- Purpose: hold a robot's depth camera steady behind its window.
- Datum: centre of a mast of two uprights, at the camera's mid-height; x across, y to the rear, z up.
- Mast: outer faces at x ±70, y from −20 to 20. Each outer face has nut slots for M4 at y ±10, and a 4 mm cross hole at (y 0, z 0) that fixes the height.
- Camera: 90 high, 25 wide, 25 deep, 72 g. Its back lies at y −98.5, with M3 threads at x 0, z ±22.5.
- Its cable leaves from the middle of the back; the plug needs a 22 mm hole with a grommet.
- Loads: own weight, and shaking as the robot drives.
- Dry interior; 300 a year.

The camera sits almost 80 mm in front of the mast, and any twist there moves its picture. A single arm from one upright would twist, so the bracket is a U that straddles both. Its inside width of 140 mm matches the mast's outer faces, and its legs run back to y 20, along the full depth of the uprights.

It is 2 mm steel, laser cut with two bends and zinc plated. The 60 mm height covers both camera screws and keeps the legs stiff against nodding; the camera may stand out above and below. Each leg has two 4.5 mm holes for screws into the slots, and between them a 4 mm hole for a pin through the upright. The pin sets the height, so nobody has to measure it, and the screws only clamp. But both pins lie on one line and the nuts slide in their slots, so the bracket can nod until the screws are tight, and 1 degree moves the picture by 17 mm at 1 m. Before tightening them, the fitter lines up the legs' rear edges with the backs of the uprights, along a straightedge.

The web has two 3.4 mm holes for the camera and the 22 mm cable hole between them, which leaves almost 10 mm of steel on each side. The free rear corners are rounded to 6 mm.

CAD program (build123d, mm):

```python
"""Camera bracket."""

from build123d import *

def pair(x, y):
    return [(-x, y), (x, y)]


SKIN = 2.5  # mouldings
SHEET = 2
CLEAR = {3: 3.4, 4: 4.5, 5: 5.5, 6: 6.6}  # ISO 273 medium
CABLE_HOLE = 22
POCKET_Y = -128
MAST_X = 60
MAST_W = 20
MAST_DEPTH = 40
MAST_SIDE = MAST_X + MAST_W / 2
SLOT_Y = 10
MAST_PIN = 4  # spring pins through the uprights set the height of each bracket
CAMERA_Y, CAMERA_SCREWS = POCKET_Y + SKIN + 27, [(0, -22.5), (0, 22.5)]


def drilled(plane, spots, d, depth=None):
    with Locations(plane), Locations(*spots):
        Hole(d / 2, depth)


def folded(points, t):
    """The section of a bent sheet that lies to the left of the points; the inner radius is one thickness."""
    line = [Vector(p) for p in points]
    ways = [(b - a).normalized() for a, b in zip(line, line[1:])]
    lefts = [Vector(-w.Y, w.X) * t for w in ways]
    other = [line[0] + lefts[0], *(p + a + b for p, a, b in zip(line[1:], lefts, lefts[1:])), line[-1] + lefts[-1]]
    with BuildSketch() as section:
        Polygon(*other[::-1], *line, align=None)
        for p, q, a, b in zip(line[1:], other[1:], ways, ways[1:]):
            inner, outer = (q, p) if a.cross(b).Z > 0 else (p, q)
            fillet(section.vertices().sort_by_distance(inner)[0], t)
            fillet(section.vertices().sort_by_distance(outer)[0], 2 * t)
    return section.sketch


def stirrup(web, end, height):
    """A U that straddles the mast, with its web's outer face at y = web."""
    side = MAST_SIDE + SHEET
    with BuildPart() as u:
        extrude(folded([(-side, end), (-side, web), (side, web), (side, end)], SHEET), height / 2, both=True)
    return u.part


def mast_stirrup(web, height):
    with BuildPart() as u:
        add(stirrup(web, MAST_DEPTH / 2, height))
        fillet(u.edges().filter_by(Axis.X).group_by(Axis.Y)[-1], 6)
        drilled(Plane.YZ, pair(SLOT_Y, 0), CLEAR[4])
        drilled(Plane.YZ, [(0, 0)], MAST_PIN)
    return u.part


with BuildPart() as bracket:
    add(mast_stirrup(CAMERA_Y, 60))
    drilled(Plane.XZ, CAMERA_SCREWS, CLEAR[3])
    drilled(Plane.XZ, [(0, 0)], CABLE_HOLE)

result = bracket.part
```
